- Three of these scrape frozen mix off the wall of a soft-serve cylinder; 900 a year, plus spares.
- Cylinder: stainless, 100 mm bore. Distances run inward from its mouth.
- The wall is cooled up to 251 mm. A screw sweeps the first 80 mm, and the end wall stands at 280 mm, with a 3 mm bevel in its corner. The shaft floats 0.5 mm each way.
- Three steel carriers on the shaft, 6 mm thick, centred at 99, 180 and 261 mm, hold each blade. Their slots are raked 40° from the radius, with floors 4.3 mm wide, 24 mm from the wall along the slot; from the floor outward, the trailing side leans back by 2 mm in 24.
- Carriers are welded on, so their spacing varies a little.
- 175 rpm, about 0.9 m/s at the wall; from a warm wash down to −25 °C at the wall.
- Must lift out by hand, and must not score the bore.

Wear should fall on the cheap part, so the blade is acetal against a stainless wall. It is sawn from bevelled strip, 4 × 30 mm: one long section is prepared once, and each blade is then only cut off and notched.

The strip has 0.15 mm of room on each face at the floor of its slot, which widens behind it, so it can tilt back by about 5°. With the edge leading, the ice cream itself presses it to the wall, and no spring is needed. A 5 mm bevel leaves a land of 0.4 mm, a sharp edge that still has some body.

At 188 mm long it runs from 84 to 272 mm. It covers the cooled wall behind the screw, but for a 4 mm strip between the two, and stays 5 mm clear of the end wall's bevel.

Three notches, 6 mm deep, straddle the carriers. The middle one is 6.8 mm wide and locates the blade. The outer two are 9 mm, because from a 40 °C wash to −25 °C acetal shrinks about 0.5 mm more than steel over the 81 mm between carriers, and the welds add their own scatter.

CAD program (FreeCAD, mm):

```python
"""Scraper blade."""

import FreeCAD as App
import Part
from FreeCAD import Vector

CARRIER_T = 6
CARRIER_YS = (96, 177, 258)
BLADE_T, BLADE_W, BLADE_Y0, BLADE_L, BLADE_SEAT, BLADE_NOTCHES = 4, 30, 84, 188, 24, (9, 6.8, 9)  # the middle notch locates; the others leave room for cold acetal and the welder
BLADE_LAND = 0.4
BLADE_BEVEL = 5
BLADE_SECTION = [(BLADE_LAND - BLADE_T, -BLADE_W), (BLADE_LAND, -BLADE_W), (BLADE_LAND, 0), (0, 0), (BLADE_LAND - BLADE_T, -BLADE_BEVEL)]  # from the edge


def block(xs, ys, zs):
    """A box between two values on each axis."""
    size = [abs(b - a) for a, b in (xs, ys, zs)]
    return Part.makeBox(*size, Vector(min(xs), min(ys), min(zs)))


def span(size, middle=0):
    return middle - size / 2, middle + size / 2


points = [Vector(x, BLADE_Y0, z) for x, z in BLADE_SECTION]
section = Part.Face(Part.makePolygon(points + points[:1]))
part = section.extrude(Vector(0, BLADE_L, 0))
for y, width in zip(CARRIER_YS, BLADE_NOTCHES):
    part = part.cut(block(span(2 * BLADE_T), span(width, y + CARRIER_T / 2), (-BLADE_W, -BLADE_SEAT)))

result = part
Part.show(result)
```
